A robot's bend motor turns a long tube through this wheel, at about 8 to 1. The motor's pinion has 15 teeth of module 1 with a shift of +0.3, and its axis lies 68 mm from the tube's. The tube's end measures 20.04 mm over a 13 mm bore and is 15 mm long up to a shoulder, with a 3 x 3 x 10 mm key centred 7.5 mm from that shoulder. Counted from the shoulder towards the motor, the pinion's teeth lie from 3 to 15 mm, and another wheel turns from 17 mm on. That wheel's pinion starts at 16 mm and comes within 55 mm of the tube's axis. A smaller wheel on the other side ends 1 mm from the shoulder and comes within 32 mm of the axis. The torque peaks at 27 N m and reverses; the room is greased. The order is 1,500 a year.

A centre distance of 68 mm with 15 teeth leaves 121 for the wheel, a ratio of 8.07. Its shift of −0.3 balances the pinion's, so the distance stays standard.

At 27 N m the teeth carry 450 N. A face of 10 mm is ample for that in case-hardened 16MnCr5, and fits between the two neighbouring wheels with 3 mm to spare on each side. The other wheel's pinion clears it by 2 mm.

The hub is 14 mm long and 32 mm across, bored to 20 mm. Its 0.04 mm press fit gives about 88 MPa, which at a friction of 0.1 holds some 78 N m. So the fit alone carries the reversing torque, and the key can't work loose. Six 24 mm holes lighten the web and leave a rim of 9 mm under the teeth.

The blank is turned and drilled, its keyway broached and the teeth hobbed. After hardening the bore is ground to size, and then the flanks are ground true to it.

The part in CadQuery (millimetres):

```python
"""Bend wheel. The tube's shoulder is at z = 2, and the motor lies towards -z."""

import math
import cadquery as cq


def polar(r, angle):
    return r * math.cos(math.radians(angle)), r * math.sin(math.radians(angle))


SLIP = 0.04
LEAD_IN = 0.5
PRESSURE_ANGLE = 20
SPUR_PLAY = 0.03

module, teeth, shift = 1, 121, -0.3
tip_d = module * (teeth + 2 + 2 * shift)
start, end, shoulder = -12, -2, 2
hub_d, bore = 32, 20
key_width, key_height, key_depth = 3, 3, 1.8


def flank(root, tip, thinning):
    """Points up one side of the tooth gap that lies on the x axis: nine on the involute."""
    angle, pitch = math.radians(PRESSURE_ANGLE), module * teeth / 2
    base = pitch * math.cos(angle)
    half_gap = (module * (math.pi / 2 - 2 * shift * math.tan(angle)) + thinning) / (2 * pitch)
    points = []
    for k in range(9):
        r = root + (tip - root) * (k / 8) ** 2
        roll = math.acos(base / r)
        points.append(polar(r, math.degrees(half_gap + math.tan(roll) - roll - math.tan(angle) + angle)))
    return points


# rim, hub and bore, with a lead-in chamfer on each square edge
wheel = (
    cq.Workplane("XY", origin=(0, 0, start))
    .circle(tip_d / 2)
    .extrude(end - start)
    .edges(">Z")
    .chamfer(LEAD_IN)
    .faces(">Z")
    .workplane()
    .circle(hub_d / 2)
    .extrude(shoulder - end)
    .faces(">Z")
    .workplane()
    .hole(bore)
    .edges("<Z or >Z")
    .chamfer(LEAD_IN)
)

# keyway
keyway_top = bore / 2 + key_height - key_depth + 0.2
wheel = wheel.cut(
    cq.Workplane("XY").box(keyway_top, key_width + SLIP / 2, 30, centered=(False, True, True))
)

# lightening holes
wheel = wheel.cut(
    cq.Workplane("XY", origin=(0, 0, start))
    .polarArray(76 / 2, 30, 360, 6)
    .circle(24 / 2)
    .extrude(end - start)
)

# involute teeth; one tooth points along x
upper = flank(tip_d / 2 - 2.25 * module, tip_d / 2 + 0.25 * module, SPUR_PLAY / 2)
lower = [(x, -y) for x, y in reversed(upper)]
gap = (
    cq.Workplane("XY", origin=(0, 0, start))
    .moveTo(*upper[0])
    .spline(upper[1:], includeCurrent=True)
    .lineTo(*lower[0])
    .spline(lower[1:], includeCurrent=True)
    .close()
    .extrude(end - start)
    .val()
)
gaps = (
    cq.Workplane("XY")
    .polarArray(0, 180 / teeth, 360, teeth)
    .eachpoint(lambda loc: gap.moved(loc))
)

result = wheel.cut(gaps)
```
